This shell closes the back of a toy robot's hips and feet and carries the turning upper body. Positions are from the waist axis (x), the table (height) and the front-rear seam.

- Front shell: 5 mm bosses end 4 mm ahead of the seam at x ±35, height 73. Its lip enters 1.5 mm, 1.9 mm inside the shared outline.
- Base: lugs end at the seam at ±51.5, height 31. Its top edge is 18 high out to x 5, climbs to 24 at x 12, runs down to 14 at x 28 to 42, and up to 26 at x 61.
- Waist post, 20 mm across: it grips a floor between heights 82.1 and 83.9. Its flange above the floor is 36 mm across, with an underside that rises outward by 4°. Its lugs end 3 mm behind the seam at ±16, height 75.6.
- Upper body: sweeps at height 85.6.
- Power switch: plate 17.4 mm behind the seam, height 45, holes for 2.2 mm screws at ±10.5. Its knob, 8.4 x 6.4 mm, travels 6 mm sideways; the knob's collar ends 6.05 mm off the plate.

Neighbours' bosses and lugs suit 2.6 mm screws. Loads: 2 N·m twist and 90 N lift at the post. 100,000 a year.

At 100,000 a year, a sculpted shell with this many seats is an injection moulding. ABS is tough enough for rough play. The wall is 1.8 mm, so the front shell's lip slides just inside it.

The mould parts at the seam, and the joint screws enter from behind, along its opening. Six wells take the heads: 5.5 mm bores with 1.6 mm floors. The two hip wells reach 4 mm past the seam and end in collars that find the front bosses.

The floor round the post is 1.8 mm thick with a half-round notch of 20.1 mm diameter, so the post's flanges hold it above and below. The twist reaches the two lugs as 2 N·m / 32 mm = 63 N each, straight along their screws. The top ends at 85.2 mm, 0.4 mm under the moving body.

The knob's slot is 14.8 x 6.8 mm, 0.2 mm clear at each end of travel. Behind it a land stands 6.2 mm from the switch plate and keeps the knob's collar in.

CAD program (FreeCAD, mm):

```python
"""Legs rear."""

import math
import FreeCAD as App
import Part
from FreeCAD import Vector


def both(half):
    """A symmetric outline from its right half."""
    return (*half, *((-p[0], *p[1:]) for p in reversed(half) if p[0]))


def pair(*points):
    return tuple((hand * p[0], *p[1:]) for p in points for hand in (LEFT, RIGHT))


def oblong(x0, x1, z0, z1, r=0):
    return (x0, z0, r), (x1, z0, r), (x1, z1, r), (x0, z1, r)


LEFT, RIGHT = -1, 1
WALL = 1.8
DRAFT, FINE_DRAFT, PIN_DRAFT = 1, 0.8, 0.6
LEAN = 2.5  # draft of the sculpted shells at their seam
FAR = 50  # beyond every shell
BIG = dict(d=2.6, pilot=2.05, clear=2.9, boss=5, bore=5.5)
SMALL = dict(d=2.2, pilot=1.75, clear=2.5, boss=4.3, bore=4.9)
WELL_WALL, WELL_FLOOR, COLLAR = 1.1, 1.6, 1.2
HIP_TOP = 85.2
HIPS = both(((0, 93), (20, 91.4), (34.2, 86.6), (40.8, 83), (44.1, 77.3), (44.4, 71.1), (41.7, 64.4), (36, 59.3), (22, 52.5), (0, 49.5))), (0, 72), 28.5, (3, 2.4)
TRUNK = both(((0, 72), (18, 69), (29, 58), (35, 42), (37, 20), (33, 0), (20, -10), (0, -12))), (0, 24), 29.5, (3.4, 2.4)
FOOT = (((33, 57.6), (40.5, 54.8), (48.4, 49.1), (55.1, 41.5), (59.6, 32.3), (61.7, 24.3), (62, 12), (53, -4), (35, -9), (17, -4), (8.5, 12), (9, 28), (14, 44), (23, 55)),
        (35, 16), 38.5, (2.4, 2.2))
SLIDER_SLOT = (8.8, 6.8)
SLIDER_TRAVEL = 6
SLIDER_AT = (0, 17.4, 45)  # the face of the power switch
SWITCH_HOLES = 21
KNOB_SEAT = 6.2
HIP_SCREWS, HIP_MEET, BASE_LUGS = pair((35, 73)), -4, pair((51.5, 31))
BASE_WAIST = 13
BASE_LOW = 0.4
BASE = both(((5, 17.8, 0), (5.6, 20.6, 2), (12.4, 25.2, 5), (28.5, 14.3, 2), (41.5, 14.3, 2), (61.4, 26.8, 4), (67, 22, 6), (68.2, BASE_WAIST, 0), (66.8, 7.5, 2),
             (59.6, BASE_LOW, 2), (8.4, BASE_LOW, 2), (4, 2.4, 6)))
JOURNAL_D = 20
THRUST_D = 36
THRUST_SLOPE = 4
SPOOL_Z = 83.9  # the lower face of the spool, at the journal
JOURNAL_SCREWS, JOURNAL_LUG = pair((16, 75.6)), 6
HIP_SEAT = 82.1


def unit(v):
    return v * (1 / v.Length)


def sides(points):
    """The points of an outline, the step from each to the next, and 1 or -1 for the way it runs round."""
    spots = [Vector(p[0], 0, p[1]) for p in points]
    steps = [b - a for a, b in zip(spots, spots[1:] + spots[:1])]
    return spots, steps, math.copysign(1, sum(p.x * s.z - p.z * s.x for p, s in zip(spots, steps)))


def normals(points):
    _, steps, turn = sides(points)
    ways = [unit(unit(steps[k - 1]) * s.Length + unit(s) * steps[k - 1].Length) for k, s in enumerate(steps)]
    return [Vector(w.z, 0, -w.x) * turn for w in ways]


def curve(spots, points):
    """A closed curve through spots, paced like the outline that they come from."""
    pace = [0.0]
    for s in sides(points)[1]:
        pace.append(pace[-1] + s.Length)
    spline = Part.BSplineCurve()
    spline.interpolate(Points=spots, PeriodicFlag=True, Parameters=pace)
    return Part.Wire([spline.toShape()])


def outline(points, y=0, grow=0):
    """A closed wire of lines, with an arc at each corner that has a radius."""
    spots, steps, turn = sides(points)
    arcs, ends = [], []
    for k, p in enumerate(spots):
        a, b = unit(steps[k - 1]), unit(steps[k])
        bend = math.atan2(a.x * b.z - a.z * b.x, a.dot(b))
        p = p + Vector(a.z + b.z, 0, -a.x - b.x) * (turn * grow / (1 + a.dot(b))) + Vector(0, y, 0)
        r = max(points[k][2] + grow * math.copysign(1, bend * turn), 0.3) if points[k][2] else 0
        back = r * math.tan(abs(bend) / 2)
        ends.append((p - a * back, p + b * back))
        if r:
            middle = p + unit(b - a) * (r * (1 / math.cos(bend / 2) - 1))
            arcs.append(Part.Arc(ends[k][0], middle, ends[k][1]).toShape())
        else:
            arcs.append(None)
    edges = []
    for k, arc in enumerate(arcs):
        edges.append(Part.LineSegment(ends[k - 1][1], ends[k][0]).toShape())
        if arc:
            edges.append(arc)
    return Part.Wire(edges)


def prism(points, y0, y1, grow=0, draft=DRAFT):
    """An outline drawn from y0 to y1. It has its size at y0 and narrows toward y1 by the draft; a negative draft widens it."""
    less = abs(y1 - y0) * math.tan(math.radians(draft))
    return Part.makeLoft([outline(points, y0, grow), outline(points, y1, grow - less)], True, True)


def post(at, d, y0, y1, draft):
    """A pin or hole along y, d across at y0."""
    length = abs(y1 - y0)
    return Part.makeCone(d / 2, d / 2 - length * math.tan(math.radians(draft)), length, Vector(at[0], y0, at[1]), Vector(0, math.copysign(1, y1 - y0), 0))


def block(x0, x1, y0, y1, z0, z1):
    return Part.makeBox(x1 - x0, y1 - y0, z1 - z0, Vector(x0, y0, z0))


def turned(points):
    """A body of revolution about z from its section (radius, z)."""
    section = [Vector(0, -r, z) for r, z in points]
    return Part.Face(Part.makePolygon(section + section[:1])).revolve(Vector(0, 0, 0), Vector(0, 0, 1), 360)


def dome(form, wall=0):
    """A sculpted half body on the plane y = 0. form: its rim, the point under its crown, its depth, and how full it is at the crown and at the rim (2 is an ellipse).
    With wall, the surface that lies so far inside it."""
    rim, (cx, cz), depth, (crown, flank) = form
    centre, spots = Vector(cx, 0, cz), sides(rim)[0]
    lean = math.tan(math.radians(LEAN)) * depth / min((p - centre).Length for p in spots)

    def profile(angle):
        c, s, low, high = math.cos(angle), math.sin(angle), 0, 2
        while high - low > 1e-10:
            r = (low + high) / 2
            low, high = (r, high) if (r * c) ** crown + (r * s) ** flank < 1 else (low, r)
        return r * c * (1 - lean * r * s), r * s * depth

    sections = []
    for k in range(10):
        (size, high), (size2, high2) = profile(k * math.pi / 20), profile(k * math.pi / 20 + 1e-3)
        ring = []
        for p, n in zip(spots, normals(rim)):
            out = unit(n * (high2 - high) + Vector(0, (size - size2) * (p - centre).dot(n), 0)) if k else n
            ring.append(centre + (p - centre) * size + Vector(0, high, 0) - out * wall)
        sections.append(curve(ring, rim))
    return Part.makeLoft([*sections, Part.Vertex(cx, depth - wall, cz)], True, False, False, 8)


def boss(at, y, screw=BIG):
    """A cored screw boss whose free end is at y."""
    return post(at, screw["boss"], y, FAR, -FINE_DRAFT).cut(post(at, screw["pilot"], y, FAR, PIN_DRAFT))


def well(at, y, rim=0, screw=BIG):
    """The outside of a cup whose floor ends at y. It takes a screw's head, or the boss of a trim.
    With rim, it goes on so far past the floor."""
    across = screw["bore"] + 2 * WELL_WALL - 2 * rim * math.tan(math.radians(FINE_DRAFT))
    return post(at, across, y - rim, FAR, -FINE_DRAFT)


def well_hole(at, y, screw=BIG):
    floor = y + WELL_FLOOR
    return post(at, screw["bore"], floor, FAR, -FINE_DRAFT).fuse(post(at, screw["clear"] + 0.1, floor, y - 0.1, DRAFT))


def collar_hole(at, y):
    """The inside of the rim of a well, which finds the boss of the other shell."""
    return post(at, BIG["boss"] + 0.25, y, y - COLLAR, -8)


def on_cone(r, z, way):
    """The point at radius r of a thrust cone that leaves the journal at z, and rises or falls."""
    return r, z + way * (r - JOURNAL_D / 2) * math.tan(math.radians(THRUST_SLOPE))


def hip_blocks(half, y):
    """Room round the hip screws, from y to just inside the shell, where their wells stand out past the seam."""
    return [block(x - half, x + half, y, 1, z - half, z + half) for x, z in HIP_SCREWS]


def legs_body(wall=0):
    """Hips, trunk and two feet, flat at the waist and with one flat face at the seam."""
    foot = dome(FOOT, wall)
    space = block(-70, 70, 0, FAR, -20, 100)
    around = space
    for part in (dome(TRUNK, wall), dome(HIPS, wall), foot, foot.mirror(Vector(0, 0, 0), Vector(1, 0, 0))):
        around = around.cut(part)
    return space.cut(around).cut(prism(oblong(-60, 60, HIP_TOP - wall, 110), 0, FAR, draft=-PIN_DRAFT))


def slider_slot(y0, y1, grow=0, draft=FINE_DRAFT):
    x, face, z = SLIDER_AT
    wide, high = SLIDER_SLOT[0] + SLIDER_TRAVEL, SLIDER_SLOT[1]
    return prism(oblong(x - wide / 2, x + wide / 2, z - high / 2, z + high / 2, 3.1), face + y0, face + y1, grow, draft)


def switch_screws():
    x, _, z = SLIDER_AT
    return [(x + hand * SWITCH_HOLES / 2, z) for hand in (LEFT, RIGHT)]


def legs_shell(inside):
    """The shell with the seat of the journal, a slider's slot and bosses, and the edge that stands on the base."""
    flange = THRUST_D / 2 + 0.4
    bore = (JOURNAL_D + 0.1) / 2
    low = HIP_MEET - COLLAR

    hollow = legs_body(WALL).multiFuse(hip_blocks(5, low - 2))
    hollow = hollow.cut(prism(oblong(-flange - 2, flange + 2, HIP_SEAT, 90), 0, FAR, draft=-PIN_DRAFT))
    hollow = hollow.cut(slider_slot(KNOB_SEAT, 20, 1.6, -DRAFT))
    for part in [boss(at, SLIDER_AT[1], SMALL) for at in switch_screws()] + inside:
        hollow = hollow.cut(part)

    shell = legs_body().multiFuse(hip_blocks(4.5, low - 1)).cut(hollow)
    shell = shell.cut(slider_slot(KNOB_SEAT - 1, 20))
    shell = shell.cut(turned(((0, HIP_SEAT - 1), (bore, HIP_SEAT - 1), on_cone(bore, SPOOL_Z, 1), on_cone(flange, SPOOL_Z, 1), (flange, 90), (0, 90))))
    shell = shell.cut(prism(BASE, 0, FAR, 0.05, -PIN_DRAFT))
    return shell.cut(block(-70, 70, -FAR, FAR, -20, 12))


hip_screws = [(at, HIP_MEET) for at in HIP_SCREWS]
inner_screws = [(at, 0) for at in BASE_LUGS] + [(at, JOURNAL_LUG / 2) for at in JOURNAL_SCREWS]
legs = legs_shell([well(at, y, COLLAR) for at, y in hip_screws] + [well(at, y) for at, y in inner_screws])
for at, y in hip_screws:
    legs = legs.cut(collar_hole(at, y))
for at, y in hip_screws + inner_screws:
    legs = legs.cut(well_hole(at, y))

result = legs
Part.show(result)
```
